Design the kingpin on which a robot's rear axle steers. It stands on a fork and turns in bearings fixed to the body. Heights are from the fork's top face.

- Fork: 18 mm bore, 10 mm deep; four M5 screws from below on a 35 mm circle, at 45° to the fork's axes.
- Seal: 25 mm track, from 12 to 19 mm.
- Two 20 × 42 × 12 bearings, from 21 to 58 mm with their spacer.
- M20 × 1 nuts, 6 mm thick, at 58 and 76 mm. Between them they clamp a steering finger that must keep its angle; its D-shaped hole has the flat 8.65 mm from the axis, facing midway between two of the fork's screws.

Two 4 mm motor leads run up the middle, and each ends in a 5 × 9.9 mm plug that has to pass beside the other lead. Loads: 19 Nm of steering, 16 Nm of bending. Wet below the seal. 150 a year.

Everything sits on one axis, so the kingpin is turned in one piece, from 303 stainless: it cuts well and gives the seal a track that doesn't rust.

The 13 mm bore passes a plug beside a lead with about 1.7 mm to spare. Its lower mouth is flared by 1.2 mm, where the leads bend. The 20 mm journal that is left has a section modulus of 645 mm³, so 16 Nm bends it with 25 MPa.

An 18 mm spigot centres it on the fork, and a 46 × 8 mm flange is tapped for the four screws. The 25 mm part is both seal track and shoulder for the lower bearing.

The thread starts 2 mm inside the upper bearing, so the nut tightens on the rings and not on the end of its thread. A flat, 8.5 mm from the axis, sets the finger's angle. The end stands 1 mm above the upper nut.

CAD program (CadQuery, mm):

```python
"""Kingpin. Hollow for the rear motors' leads; origin on the fork."""

import cadquery as cq

AXLE_Z = 90
ROLL_RISE = 36  # roll axis above the rear axle
DECK = 172
TUB_WALL = 4
SHEET = 3
FRAME_Z = DECK + TUB_WALL
FRAME_TOP = FRAME_Z + SHEET
RISER_BORE = 13
FORK_TOP = 30
FORK_PCD = 35
FORK_PILOT = 18
KINGPIN_Z = AXLE_Z + ROLL_RISE + FORK_TOP
PIVOT_BEARING, PIVOT_SPACER, PIVOT_BEARING_Z = (20, 42, 12), 13, FRAME_TOP - 2  # 6004
PIVOT_NUT_Z, PIVOT_NUT = PIVOT_BEARING_Z + 2 * PIVOT_BEARING[2] + PIVOT_SPACER, 6  # KM4, M20 x 1
KINGPIN_BORE, KINGPIN_TOP, KINGPIN_FLAT, KINGPIN_FLARE = RISER_BORE, 239, 8.5, 1.2
FINGER_Z = PIVOT_NUT_Z + PIVOT_NUT
SLIP = 0.03  # comes off a shaft that slides into a reamed bore
K5 = 0.005

KINGPIN_FLANGE = (46, 0, 8)
KINGPIN_SEAT = PIVOT_BEARING_Z - KINGPIN_Z
KINGPIN_END = KINGPIN_TOP - KINGPIN_Z

# flange with the fork's screw holes
part = (
    cq.Workplane("XY")
    .circle(KINGPIN_FLANGE[0] / 2)
    .extrude(KINGPIN_FLANGE[2])
    .faces(">Z").edges().chamfer(0.5)
    .faces(">Z").workplane()
    .polarArray(FORK_PCD / 2, 45, 360, 4)
    .hole(5)
)

# shoulder, bearing seat and pilot
part = (
    part.faces(">Z").workplane()
    .circle(25 / 2)
    .extrude(KINGPIN_SEAT - KINGPIN_FLANGE[2])
    .faces(">Z").edges().chamfer(0.5)
    .faces(">Z").workplane()
    .circle((PIVOT_BEARING[0] + K5) / 2)
    .extrude(KINGPIN_END - KINGPIN_SEAT)
    .faces(">Z").edges().chamfer(1)
    .faces("<Z").workplane()
    .circle((FORK_PILOT - SLIP) / 2)
    .extrude(6)
    .faces("<Z").edges().chamfer(0.5)
)

# bore for the leads, flared at the fork
part = (
    part.faces(">Z").workplane()
    .hole(KINGPIN_BORE)
    .faces(">Z").edges(cq.selectors.RadiusNthSelector(0)).chamfer(0.5)
    .faces("<Z").edges(cq.selectors.RadiusNthSelector(0)).chamfer(KINGPIN_FLARE)
)

# the flat clocks the stop finger, which two locknuts clamp
flat = (
    cq.Workplane("XY", origin=(KINGPIN_FLAT, 0, FINGER_Z - KINGPIN_Z - 1))
    .box(2, PIVOT_BEARING[0], KINGPIN_END, centered=(False, True, False))
)

result = part.cut(flat)
```
